The lower cap of our filter cartridges is a shallow dish with a hole of 178 in its 1 mm floor. Resin is poured into it, 12 deep, to hold cages and felt. Something has to line the hole and keep the resin out of the air's way.

Sizes are about the cartridge's axis, heights from the dish's underside.
- The innermost cage has a bore of 186 and stands in the resin.
- The dish's outer wall is 16 high.
- In service the cartridge drops over a fixed neck that centres it. The neck is 174 in diameter up to a height of about 5, and tapers to 163 at 15. The cartridge may have 1 mm of play round it.
- Nothing may project below the underside, where a seal sits.

Each cartridge passes about 440 m³/h of air with oil mist. Sixteen to a machine makes 960 a year.

Two jobs meet in this ring: it dams the resin on its outside and guides the cartridge on its inside.

It is spun from 1 mm DC01, seam welded into the dish and zinc plated with it. The outside is 178 to fit the hole, which leaves a 4 mm gap for resin to the cage. The bore is then 176, and gives the 174 neck its 1 mm of play all round.

The ring is 16 high, level with the dish's outer wall, so the resin has 3 mm to spare on both sides. Its lower end is plain and flush with the underside.

At the top the edge turns inward to an opening of 166, which stiffens the thin wall. Turned outward by as much, it would hit the cage. The opening clears the tapered neck by more than 1 mm a side, so the straight part of the neck still does the centring.

The model, in build123d:

```python
"""Cap lip. Seam welded into the bottom cap's hole, it is the inner wall of the trough"""

from build123d import *

SIDES = (-1, 1)
CAP_H = 16
TROUGH_T, TROUGH_R, LIP_D, CAP_HOLE = 1, 3, 178, 166  # the bottom cap and its lip are a trough for the resin


def folded(points, t, r):
    """The section of sheet t thick along a middle line, bent to the inside radius r."""
    line = [Vector(*p) for p in points]
    ways = [(b - a).normalized() for a, b in zip(line, line[1:])]
    normals = [Vector(-w.Y, w.X) for w in ways]
    mitres = [normals[0], *((a + b) / (1 + a.dot(b)) for a, b in zip(normals, normals[1:])), normals[-1]]
    faces = {s: [p + m * (s * t / 2) for p, m in zip(line, mitres)] for s in SIDES}
    with BuildSketch() as section:
        with BuildLine():
            Polyline(*faces[-1], *faces[1][::-1], close=True)
        make_face()
        for k in range(1, len(line) - 1):
            for s in SIDES:
                inside = s * ways[k - 1].cross(ways[k]).Z > 0
                fillet(section.vertices().sort_by_distance(faces[s][k])[0], r if inside else r + t)
    return section.sketch


def spun(points, t, r):
    with BuildPart() as part:
        revolve(Plane.XZ * folded(points, t, r), Axis.Z)
    return part.part


r, top = (LIP_D - TROUGH_T) / 2, CAP_H - TROUGH_T / 2

result = spun([(CAP_HOLE / 2, top), (r, top), (r, 0)], TROUGH_T, TROUGH_R)
```
